- Floor of a wheeled medical cabinet, 100 a year. It joins everything that stands on the ground.
- Datum: top face; x from the centre plane, y rearward. Sizes in mm.
- Shell, 292 wide, y −12 to 92: M5 screws from below at (±133, 25.5), (±133, 54.5), (±19, 79).
- Front cover: 246 wide, front at y −112.
- Carrying handle: M4 screws from below at (±148, −140) and (±148, −128). Its bar lies at y −158, 40 up; fingers go under it.
- Wheel brackets: M5 from above at (±95, 117). Wheels, 60 diameter, have axles at y 166, 30 above the floor.
- Gas-spring foot: M5 at (−113, 54.5) and (−113, 69.5), 120 N down.
- Tray: M4 at (±24, −102). Cord clips: M4 at (−63, −2) and (−63, −32).
- Floor pads: 20 diameter, 5 high, at (±145, −158) and (±145, 86).
- Handle pull 220 N; 150 N a wheel, towed at 20 to 35 degrees.
- Fluid may drip in; the floor must contain fire.

Most of the cabinet screws to this plate, so thread depth settles the thickness. In 5 mm mild steel an M5 thread has six turns, and countersunk heads from below lie flush. The plate weighs about 0.0745 m² × 0.005 × 7,850 = 2.9 kg, useful low down. It is laser-cut, then drilled, countersunk and tapped in a jig, and powder coated against spilt fluid.

The outline is 316 wide to carry the pads. In front it runs out in two arms under the handle posts, and the middle is cut back to y −120 so fingers have open space below the bar.

At the rear, two heels reach y 130 to carry the wheel brackets. They taper from 46 to 30 wide. Tilted 20 degrees about the axle, their lower edge still clears the floor by 19 mm.

The only open holes are four drains of 2 mm at y −24, small enough to keep the floor closed against fire.

The model, in FreeCAD:

```python
"""Base plate."""

import FreeCAD as App
import Part
from FreeCAD import Vector

UP = Vector(0, 0, 1)
DOWN = Vector(0, 0, -1)
SIDES = (-1, 1)
CLEAR = {3: 3.4, 4: 4.5, 5: 5.5, 8: 8.5}  # clearance holes
SINK = 2.24  # head of an ISO 10642 screw, in diameters

BASE_T = 5
BASE_BACK = 100
WHEEL_X, WHEEL_Y = 96, 166  # the wheels stand on the floor and are the rearmost support: pushed back, the raised totem rolls before it tips
HEEL_Y, HEEL_TIP, HEEL_ROOT = 130, (-14, 16), (-26, 20)  # a heel ahead of each wheel carries its bracket, and clears the floor by 22 when towed at 25 degrees
HEEL = [(WHEEL_X + HEEL_ROOT[0], BASE_BACK), *[(WHEEL_X + x, HEEL_Y) for x in HEEL_TIP], (WHEEL_X + HEEL_ROOT[1], BASE_BACK)]
BASE_OUTLINE = [*HEEL, (158, BASE_BACK), (158, -16), (130, -44), (130, -92), (157, -116), (157, -170), (108, -170), (68, -120)]  # right half
BASE_R = 5
DRAIN_D, DRAINS = 2, [(s * x, -24) for s in SIDES for x in (20, 90)]  # the only openings in the floor of the fire enclosure (IEC 60601-1, 11.3), behind the tray
BASE_SCREWS = [(s * 133, y) for s in SIDES for y in (25.5, 54.5)] + [(s * 19, 79) for s in SIDES]
RAIL_BACK = 82
FLANGE_T = 3
SPRING_X = -78
BALL_RISE = 13
ANCHOR_EYE = 17
ANCHOR_X, ANCHOR_Y = SPRING_X - BALL_RISE, RAIL_BACK - FLANGE_T - ANCHOR_EYE
ANCHOR_SEATS = [(-22, s * 7.5) for s in SIDES]
ANCHOR_FOOT_SCREWS = [(ANCHOR_X + x, ANCHOR_Y + y) for x, y in ANCHOR_SEATS]
CARRIER_FOOT_SEAT = (-1, -49)
CARRIER_FOOT_SCREWS = [(s * (WHEEL_X + CARRIER_FOOT_SEAT[0]), WHEEL_Y + CARRIER_FOOT_SEAT[1]) for s in SIDES]
CORD_X = -52
CORD_CLIP_Y = (-2, -32)
CLIP_HOLE_X = 11
CLIP_WASHERS = [(CORD_X - CLIP_HOLE_X, y) for y in CORD_CLIP_Y]
TRAY_FOOT_SCREWS = [(s * 24, -102) for s in SIDES]
BAR_L = 292
SOCKET_DEPTH = 4
POST_T = 12
POST_HOLES = (-6, 6)
POST_X = BAR_L / 2 - SOCKET_DEPTH + POST_T / 2
FOOT_POST_Y = -134
FOOT_POST_SCREWS = [(s * POST_X, FOOT_POST_Y + y) for s in SIDES for y in POST_HOLES]


def holes(spots, d):
    """Holes through the plate at these spots."""
    return [Part.makeCylinder(d / 2, BASE_T + 2, Vector(x, y, -BASE_T - 1), UP) for x, y in spots]


def countersinks(spots, thread):
    """Clearance holes with their 90 degree heads in the underside."""
    r, head = CLEAR[thread] / 2, SINK * thread / 2
    cones = [Part.makeCone(head, r, head - r, Vector(x, y, -BASE_T), UP) for x, y in spots]
    return holes(spots, CLEAR[thread]) + cones


def whole(half):
    """An outline from its right half."""
    return [*half, *[(-x, y) for x, y in reversed(half)]]


points = [Vector(x, y, 0) for x, y in whole(BASE_OUTLINE)]
outline = Part.Face(Part.makePolygon(points + points[:1]))
plate = outline.extrude(DOWN * BASE_T)
corners = [e for e in plate.Edges if e.BoundBox.ZLength > BASE_T / 2]
plate = plate.makeFillet(BASE_R, corners)

cutters = [
    *holes(DRAINS, DRAIN_D),
    *countersinks(BASE_SCREWS, 5),
    *countersinks(FOOT_POST_SCREWS, 4),
    *holes(TRAY_FOOT_SCREWS, 4),
    *holes(CLIP_WASHERS, 4),
    *holes(ANCHOR_FOOT_SCREWS, 5),
    *holes(CARRIER_FOOT_SCREWS, 5),
]
for cutter in cutters:
    plate = plate.cut(cutter)

result = plate.removeSplitter()
Part.show(result)
```
